Design the hand lever that shuts and locks a press brake punch clamp, 1,500 a year, for 30 punch changes a day in oil mist and scale dust; it turns on an 8 mm pin, 7 mm below a plate's face, in a slot 52 mm long and 12.5 mm wide centred on the pin, and swings along it from a stop 18 degrees one side of square to a self-holding stop at 62 degrees on the other. Beneath the pin it pushes on a flat, hardened seat 15 mm across, 13.5 mm from the pin's axis when open and 15 mm when shut; from 14.5 mm on, the seat gives on springs, with 2.3 kN rising to 4.5 kN (greased, friction 0.1). The hand may need 150 N at most, and a soft grip 1.6 mm thick, from 53 mm out, must clear the plate by 20 mm when shut.

An eccentric cam gives the lift: 13 mm radius and 2 mm throw, with its high point at 57 degrees, move the pin from 13.52 to 14.99 mm off the seat. The last 5 degrees pass the high point and lay a flat on the seat, so the springs help to hold the lever shut.

The arm is 120 mm long, which puts mid grip 86.5 mm from the pin. At the hardest point I expect 3,900 × (0.75 + 0.1 × 19) / 86.5 = 119 N.

A straight arm would leave about 13 mm for fingers, so I crank it away from the plate and get 25 mm. Ribs on both flanks make it 20 mm wide, too wide for the slot, and their feet stop it on the plate when open.

Crank and ribs suit investment casting in 42CrMo4. Bore and cam are then machined. The cam sees 0.418 × √(4,500 × 210,000 / (12 × 13)) ≈ 1,030 N/mm², so the lever is hardened, and the bore is ground afterwards.

The model, in build123d:

```python
"""Lever."""

from math import atan2, cos, degrees, radians, sin
from build123d import *

AXIS_DEPTH = 7  # the pin's axis, under the plate's face
LEVER_OPEN = -18
LEVER_SHUT = 62
LEVER_T, LEVER_EDGE_R, CAM_R = 12, 1, 13
CAM_THROW, PAST_CENTRE = 2, 5
CAM_FLAT, CAM_TOE_R = 7.5, 2  # the track ends in a flat, which lies on the seat when shut
CAM_TOE_ANGLE = 2 * degrees(atan2(CAM_FLAT, CAM_R))
PIN_D = 8
LEVER_BORE_D = PIN_D + 0.05
DEAD_CENTRE = radians(LEVER_SHUT - PAST_CENTRE)
CAM_CENTRE = (CAM_THROW * sin(DEAD_CENTRE), -CAM_THROW * cos(DEAD_CENTRE))
LEVER_L = 120  # from the pin to the tip
ARM_BACK, ARM_BELLY = -16, -6
ARM = [  # corners with their radii: up the belly, over the finger waves, down the back
    (7, 6, 2), (ARM_BELLY, 19, 9), (ARM_BELLY, 39.5, 3), (-10.5, 45, 3), (-8.5, 73, 14), (-11.3, 82, 8), (-7.5, 91.5, 6),
    (-10.5, 102, 8), (-8, 112, 6), (-9, LEVER_L, 3), (-16, LEVER_L, 3), (-16, 93, 100), (-18, 70, 100), (-18.5, 44, 3),
    (ARM_BACK, 38.5, 3), (ARM_BACK, 3, 6), (-6, -8, 2)]
RIB_BACK, RIB_W, RIB_END, RIB_H, RIB_R = -14, 6, 39, 4, 1.5


def arm_outline():
    with BuildSketch() as outline:
        Polygon(*[(x, y) for x, y, _ in ARM], align=None)
        for x, y, radius in ARM:
            fillet(outline.vertices().sort_by_distance((x, y, 0))[0], radius)
    return outline.sketch


def cam_outline():
    with BuildSketch() as outline:
        with Locations(Location(CAM_CENTRE, LEVER_SHUT)):
            Circle(CAM_R)
            Polygon((0, 0), (0, -CAM_R), (CAM_FLAT, -CAM_R), Vector(0, -CAM_R).rotate(Axis.Z, CAM_TOE_ANGLE), align=None)
        fillet(outline.vertices().sort_by_distance(CAM_CENTRE)[-1], CAM_TOE_R)
    return outline.sketch


outline, cam = arm_outline(), cam_outline()
with BuildPart() as lever:
    extrude(outline, LEVER_T / 2, both=True)
    fillet(lever.faces().filter_by(Axis.Z).edges(), LEVER_EDGE_R)
    extrude(cam, LEVER_T / 2, both=True)
    with BuildSketch() as rib:  # on both flanks; its foot stands on the plate when the lever is open
        with Locations((RIB_BACK, 0)):
            Rectangle(RIB_W, RIB_END, align=Align.MIN)
        split(bisect_by=Plane.ZX.rotated((0, 0, LEVER_OPEN)).offset(AXIS_DEPTH))
        fillet(rib.vertices(), RIB_R)
    extrude(amount=LEVER_T / 2 + RIB_H, both=True)
    rib_a, flank_a, flank_b, rib_b = lever.faces().filter_by(Axis.Z).sort_by(Axis.Z)
    rims = [rib_a, rib_b, *flank_a.inner_wires(), *flank_b.inner_wires()]
    fillet([edge for rim in rims for edge in rim.edges()], RIB_R / 2)
    Hole(LEVER_BORE_D / 2)

result = lever.part
```
